This end piece carries a servo motor on its machine and holds the front bearing. Measure rearward from the mounting face. The machine takes an 80 j6 pilot, 3 mm high, and four M6 bolts on a 100 mm circle. A 14 x 26 x 7 shaft seal starts at −3 mm. A 6203 bearing (17 x 40 x 12) lies from 8 to 20 mm, fixed both ways by a shoulder and a bevelled circlip for a 43 mm groove; it brings 573 N sideways and up to 222 N rearward. The housing's face is at 11.5 mm, with a 77 H7 seat 6 mm deep, M5 threads on an 89 mm circle 13° clockwise from the bolts, seen from the machine, and a 3 mm pin standing out 4 mm on an 85 mm circle, 13.5° to the other side of a bolt. Winding ends begin at 19.4 mm, outside Ø51; the rotor begins at 32.75 mm. The joint must keep out water jets. We build 1,000 a year.

Everything that must run true, the pilot, spigot, seal bore and bearing seat, is round about one axis. So I mill the square outline and holes from 6061 plate and turn both sides; a casting mould would not pay at 1,000 a year.

The bearing reaches past the start of the winding, so its seat continues into a 46 mm boss, 2.5 mm clear of the winding all round. The boss ends at 26 mm, which leaves metal behind the circlip groove. That groove thins the boss wall to 1.5 mm. The front shoulder is relieved to 33 mm and touches only the outer ring.

The seal stops on its own 2 mm shoulder. The spigot has 0.05 mm play and a groove that squeezes a 1.5 mm O-ring by 23%. M5 heads sink 6.5 mm into the mounting face, leaving 5 mm under them; their counterbores just graze the pilot. The pin hole is 3.2 mm, since the spigot does the centring.

CAD program (CadQuery, mm):

```python
"""Front flange."""

import math
import cadquery as cq

CLEARANCE = {2.5: 2.9, 3: 3.4, 4: 4.5, 5: 5.5}
LEAD_IN = 0.5
EDGE_BREAK = 0.3
FLANGE_W, FLANGE_T, FLANGE_R = 89, 11.5, 7
PILOT_D, PILOT_H = 80, 3
BOLT_CIRCLE, BOLT_HOLE, BOLT_ANGLE = 100, 7, 45
FRONT_SCREW_CIRCLE = 89
FRONT_SCREW_ANGLE = 58
FRONT_CBORE_D, FRONT_CBORE_DEPTH = 9.5, 6.5  # for M5 heads; they graze the pilot
BOSS_D, BOSS_END = 46, 26  # 2.5 clear of the end turns
SPIGOT_SEAT_D = 77
SPIGOT_L = 5.5
SPIGOT_PLAY = 0.05
SPIGOT_D = SPIGOT_SEAT_D - SPIGOT_PLAY
RING_GROOVE_DEPTH = 1.15
RING_GROOVE_W = 2
RING_GROOVE_AT = 1.7
RING_GROOVE_D = SPIGOT_SEAT_D - 2 * RING_GROOVE_DEPTH
LAND_CIRCLE = 85
LAND_ANGLE = 31.5
PIN_HOLE = 3.2
PIN_HOLE_DEPTH = 5
SEAL_OD, SEAL_W = 26, 7
SEAL_STOP_D, SEAL_STOP_END, RING_RELIEF_D = 22, 5.5, 33  # the seal stops on a shoulder 2 wide
FRONT_OD, FRONT_W = 40, 12  # 6203
FRONT_SEAT_D = FRONT_OD - 0.01  # K6, which leaves the bearing its clearance when cold
FRONT_BEARING_AT = 8
BORE_CLIP_GROOVE = 43
BORE_CLIP_T = 1.75
BORE_CLIP_BEVEL, BORE_CLIP_BEVEL_D, BORE_CLIP_TAKE_UP = 15, 39.4, 0.2
FRONT_BEARING_END = FRONT_BEARING_AT + FRONT_W


def polar(radius, angle):
    return radius * math.cos(math.radians(angle)), radius * math.sin(math.radians(angle))


def circle_of(diameter, count, first):
    return [polar(diameter / 2, first + k * 360 / count) for k in range(count)]


BOLTS = circle_of(BOLT_CIRCLE, 4, BOLT_ANGLE)
FRONT_SCREWS = circle_of(FRONT_SCREW_CIRCLE, 4, FRONT_SCREW_ANGLE)
FRONT_PIN = polar(LAND_CIRCLE / 2, LAND_ANGLE)


def disc(diameter, start, end):
    """A turned step about the piece's axis."""
    return cq.Workplane("XY", origin=(0, 0, start)).circle(diameter / 2).extrude(end - start)


def front_face(z):
    """A face that looks forward; its x and y are the piece's y and x."""
    return cq.Workplane(cq.Plane((0, 0, z), (0, 1, 0), (0, 0, -1)))


def on_front(spots):
    return [(y, x) for x, y in spots]


def clip_thickness(diameter):
    """Of the bevelled circlip, at a diameter on its bevel."""
    return BORE_CLIP_T - (diameter - BORE_CLIP_BEVEL_D) / 2 * math.tan(math.radians(BORE_CLIP_BEVEL))


spigot_end, groove_at = FLANGE_T + SPIGOT_L, FLANGE_T + RING_GROOVE_AT
flange = (
    cq.Workplane("XY")
    .rect(FLANGE_W, FLANGE_W)
    .extrude(FLANGE_T)
    .edges("|Z")
    .fillet(FLANGE_R)
    .union(disc(PILOT_D, -PILOT_H, 0))
    .union(disc(SPIGOT_D, FLANGE_T, spigot_end).faces(">Z").chamfer(LEAD_IN))
    .union(disc(BOSS_D, spigot_end, BOSS_END))
)

ring_groove = (
    cq.Workplane("XY", origin=(0, 0, groove_at))
    .circle(SPIGOT_SEAT_D / 2)
    .circle(RING_GROOVE_D / 2)
    .extrude(RING_GROOVE_W)
)
flange = flange.cut(ring_groove)

bores = [
    (SEAL_OD, -PILOT_H, SEAL_W - PILOT_H),
    (SEAL_STOP_D, SEAL_W - PILOT_H, SEAL_STOP_END),
    (RING_RELIEF_D, SEAL_STOP_END, FRONT_BEARING_AT),  # the shoulder touches the outer ring only
    (FRONT_SEAT_D, FRONT_BEARING_AT, BOSS_END),
]
for diameter, start, end in bores:
    flange = flange.cut(disc(diameter, start, end))

clip_groove = (
    cq.Workplane("XZ", origin=(0, 0, FRONT_BEARING_END))
    .polyline([
        (RING_RELIEF_D / 2, -BORE_CLIP_TAKE_UP),
        (BORE_CLIP_GROOVE / 2, -BORE_CLIP_TAKE_UP),
        (BORE_CLIP_GROOVE / 2, clip_thickness(BORE_CLIP_GROOVE)),
        (BORE_CLIP_BEVEL_D / 2, BORE_CLIP_T),
        (RING_RELIEF_D / 2, BORE_CLIP_T),
    ])
    .close()
    .revolve(360, (0, 0, 0), (0, 1, 0))
)
flange = flange.cut(clip_groove)

flange = flange.faces(">Z").chamfer(LEAD_IN)
flange = flange.faces("<Z").chamfer(EDGE_BREAK)

flange = (
    flange.copyWorkplane(front_face(-PILOT_H))
    .pushPoints(on_front(BOLTS))
    .hole(BOLT_HOLE)
)
flange = (
    flange.copyWorkplane(front_face(-PILOT_H))
    .pushPoints(on_front(FRONT_SCREWS))
    .cboreHole(CLEARANCE[5], FRONT_CBORE_D, PILOT_H + FRONT_CBORE_DEPTH)
)
flange = (
    flange.copyWorkplane(cq.Workplane("XY", origin=(0, 0, FLANGE_T)))
    .pushPoints([FRONT_PIN])
    .hole(PIN_HOLE, PIN_HOLE_DEPTH)
)

result = flange
```
